- Top of the fork that holds a steered, motor-driven wheel; it joins the fork's two legs to the steering spindle.
- Datum: steering axis x = y = 0, floor z = 0. The axle runs along y.
- Legs: steel, 5 thick, 80 wide, inner faces at y = −35 and +34, tops at z = 216.
- Spindle flange: diameter 64, underside at z = 216; four M6 threads at 45° on a circle of 50, and two 3 mm pin holes at x = ±25.
- A 6 mm motor cable comes down the spindle's middle and must leave through a notch in the leg at y = +34, 8 wide and 9 deep from the leg's top.
- Tyre top at z = 200. A 1.5 mm guard and screw heads 3.3 high also go in this gap.
- Load at the floor: 1,200 N upward with 960 N along y.
- 400 a year, in wet grit.

Only 16 mm lies between tyre and spindle, and guard and screw heads take 4.8 of it. An 8 mm plate leaves 3.2 mm over the tyre. It is lasered S235, 80 × 69 mm, to fit between the legs and be welded to them. The welded fork is zinc plated against the wet.

The cable lies inside the thickness, in an 8 mm slot from the middle to the edge at y = +34, so it takes no height of its own.

The side load is the hard case. 960 N, 208 mm below, makes 200 N m; over legs 74 mm apart that is 2,700 N, plus 600 N of weight. It acts in the leg's middle, 18.8 mm outside the screws, where slot and holes leave 58.8 mm of width: 62,000 / 627 = 99 MPa, well under the 235 at which the steel yields.

Four 6.6 mm holes take the spindle's screws, and two 3 mm holes take pins that fix its position. These two are drilled, as they are too small to be lasered true in 8 mm plate.

The model, in CadQuery:

```python
"""Fork bridge. Here z = 0 is its underside, 208 above the floor."""

import math
import cadquery as cq

CLEAR = {3: 3.4, 4: 4.5, 5: 5.5, 6: 6.6, 8: 9, 10: 11}  # ISO 273 medium
PIN_D = 3
HUB_W = 68
SHIM_T = 1
FORK_W = 80
BRIDGE_T = 8
CABLE_WAY = 8
SPINDLE_PCD = 50


def ring_of(pcd, angles=(45, 135, 225, 315)):
    return [(pcd / 2 * math.cos(math.radians(a)), pcd / 2 * math.sin(math.radians(a))) for a in angles]


SPINDLE_PINS = ring_of(SPINDLE_PCD, (0, 180))
FORK_Y = (-HUB_W / 2 - SHIM_T, HUB_W / 2)  # between the legs

bridge = (
    cq.Workplane("XY")
    .moveTo(0, sum(FORK_Y) / 2)
    .rect(FORK_W, FORK_Y[1] - FORK_Y[0])
    .extrude(BRIDGE_T)
    .pushPoints(ring_of(SPINDLE_PCD))
    .circle(CLEAR[6] / 2)
    .cutBlind(BRIDGE_T)
    .pushPoints(SPINDLE_PINS)
    .circle(PIN_D / 2)
    .cutBlind(BRIDGE_T)
    .pushPoints([(0, FORK_Y[1] / 2)])
    .slot2D(FORK_Y[1] + CABLE_WAY, CABLE_WAY, 90)
    .cutBlind(BRIDGE_T)
)

result = bridge
```
